Inside a three-dial luggage lock, each dial needs a follower that blocks the release slide at every setting but one, and that can be uncoupled to choose a new code. Along a 2.5 mm spindle, measured from the dial's mid-plane, the dial's face is at 2.5 mm, with a 5 mm bore and ten notches 1 mm wide, flared to 1.4 mm at the face, and 1.6 mm deep out to a radius of 3.8 mm; dials repeat every 14 mm, and a push at one end must shift all three followers by 2 mm, against a coil spring 4 mm across at the other. Seen towards the dial, the slide's tooth comes from the left, with its middle 0.3 mm below the axis; it is 1.2 mm thick, reaches in to 2.6 mm from the axis, waits between 5.7 and 8.5 mm and moves 3 mm towards the dial under a thumb's 20 N, while the slide's body stays 4 mm from the axis. Make 180,000 a year.

Three jobs meet in one small piece, so I cast it in zinc and tumble it.

A flange 7.4 mm across lies against the dial's face and ends at 5.2 mm, 0.5 mm short of the waiting tooth. At a wrong setting the tooth lands on it, and the thumb's push goes straight into the dial. One notch, cut in to the hub, 2.4 mm from the axis, lets the tooth through with about 0.35 mm on each side at its mouth and 0.2 mm beyond the tooth's tip.

A lug 0.8 mm wide and 1.45 mm deep couples the flange to a notch in the dial. The 2 mm shift lifts it clear, and the flange's notch then sits on the tooth, which holds the sleeve while the dial turns. At a wrong setting the flange strikes the tooth after 0.5 mm, so the lug stays in. Its pointed end finds the next notch.

The 4.8 mm hub is 14 mm long, the same as the dials' spacing, so the sleeves push each other along.

The part in FreeCAD (millimetres):

```python
"""Code sleeve."""

import math
import FreeCAD as App
import Part
from FreeCAD import Vector

DRAFT = 1
PIN_DRAFT = 0.6
DIAL_WIDE = 5
SLEEVE_ENDS = (-1.5, 12.5)
SPINDLE = 2.5


def peg(d, z0, ends, taper=DRAFT):
    """A round boss or hole of diameter d at z0, narrowing by its draft towards both ends."""
    low, high = ends
    slope = math.tan(math.radians(taper))
    shape = Part.makeCone(d / 2, d / 2 - (high - z0) * slope, high - z0, Vector(0, 0, z0))
    if low < z0:
        shape = shape.fuse(Part.makeCone(d / 2 - (z0 - low) * slope, d / 2, z0 - low, Vector(0, 0, low)))
    return shape


# Keyed to its dial by a pointed lug, which finds its notch from 9 degrees
# Its flange has one tapered notch for the slide's tooth, which holds the lifted sleeve within 6
face = DIAL_WIDE / 2
flange = peg(7.4, face, (face, 5.2))
depth = 5.2 - face
x, y = 4 / 2, 1.9 / 2
inset = depth * math.tan(math.radians(6))
notch = Part.makeWedge(
    -x + inset, 0, -y + inset, -y, -x,
    x - inset, depth, y - inset, y, x,
)
notch.Placement = App.Placement(Vector(-4, -0.3, face), App.Rotation(Vector(1, 0, 0), 90))
profile = [(-0.4, face), (0.4, face), (0.4, face - 0.9), (0.1, face - 1.45), (-0.1, face - 1.45), (-0.4, face - 0.9)]
points = [Vector(2, y, z) for y, z in profile]
lug = Part.Face(Part.makePolygon(points + points[:1])).extrude(Vector(1.6, 0, 0))

result = (
    flange.cut(notch)
    .fuse(peg(4.8, face, SLEEVE_ENDS, taper=PIN_DRAFT))
    .fuse(lug)
    .cut(peg(SPINDLE + 0.2, face, SLEEVE_ENDS, taper=-PIN_DRAFT))
    .removeSplitter()
)
Part.show(result)
```
